Each of the three clamps on the furnace needs a conductor that carries 1,000 V at up to 2 mA through the wall and holds a 0.5 mm tungsten wire on its axis, gripped over 6 mm at the front. That makes 30 a year.

Measure from the front face of the insulating yoke that pushes it. The yoke has an M2.5 hole, 4.5 mm deep. On the face sit a ring terminal, 0.5 mm thick, and a 2 mm nut. The wall has a ceramic bush with a 3.5 mm bore. With the clamp drawn back, the bush runs from 15.5 to 27.5 mm ahead of the face. The stroke is 10 mm forward. The part must not rub in the bush, and its front end should always stay beyond it. Behind the wall is a hearth at 450 °C.

The front end gets hot, so plated brass is out; stainless 304 keeps a clean surface and carries the few milliamps easily.

It is 2.5 mm in diameter, which leaves 0.5 mm all round in the bush. The length is 33 mm: 4 mm in the yoke and 29 mm ahead of it, so the tip stays 1.5 mm past the bush even when drawn back.

The thread is 9 mm long. Four go into the yoke and five take terminal and nut. With the clamp forward the bush begins 5.5 mm from the yoke, so the thread stops 0.5 mm short of it.

A 0.6 mm bore runs right through for the wire, which is crimped in. A 0.5 mm bore would be no wider than the wire and leave it no room to slide in; the extra 0.1 mm lets it in, and the crimp closes the gap. At 55 diameters deep it is no job for a drill, so the part starts as thick-walled capillary tube, ordered with that bore, and is cut and threaded on the lathe.

CAD program (build123d, mm):

```python
"""Electrode. x runs forward from its rear end, which sits 4 mm behind the yoke's front face."""

from functools import cache
from build123d import *

ELECTRODE_D = 2.5
ELECTRODE_LENGTH = 33
WIRE_D = 0.5
BORE_D = WIRE_D + 0.1  # the wire slides in; the crimp closes the gap
HERE = Location()
SIDES = {"+x": (1, 0, 0), "-x": (-1, 0, 0), "+y": (0, 1, 0), "-y": (0, -1, 0), "+z": (0, 0, 1), "-z": (0, 0, -1)}
HANGING = (Align.CENTER, Align.CENTER, Align.MAX)
CUT = Mode.SUBTRACT


def spots(side, level, points, at=HERE):
    """Places on the face that looks toward side; points are the other two coordinates in the order x, y, z."""
    axis = "xyz".index(side[1])
    across = (0, 1, 0) if axis == 0 else (1, 0, 0)
    return [at * Plane((*point[:axis], level, *point[axis:]), x_dir=across, z_dir=SIDES[side]).location for point in points]


def rod(axis, span, d, points=((0, 0),), mode=Mode.ADD):
    """Cylinders along an axis."""
    with Locations(spots("+" + axis, max(span), points)):
        Cylinder(d / 2, abs(span[1] - span[0]), align=HANGING, mode=mode)


@cache
def make_electrode():
    with BuildPart() as part:
        rod("x", (0, ELECTRODE_LENGTH), ELECTRODE_D)
        rod("x", (0, ELECTRODE_LENGTH), BORE_D, mode=CUT)
    return part.part


result = make_electrode()
```
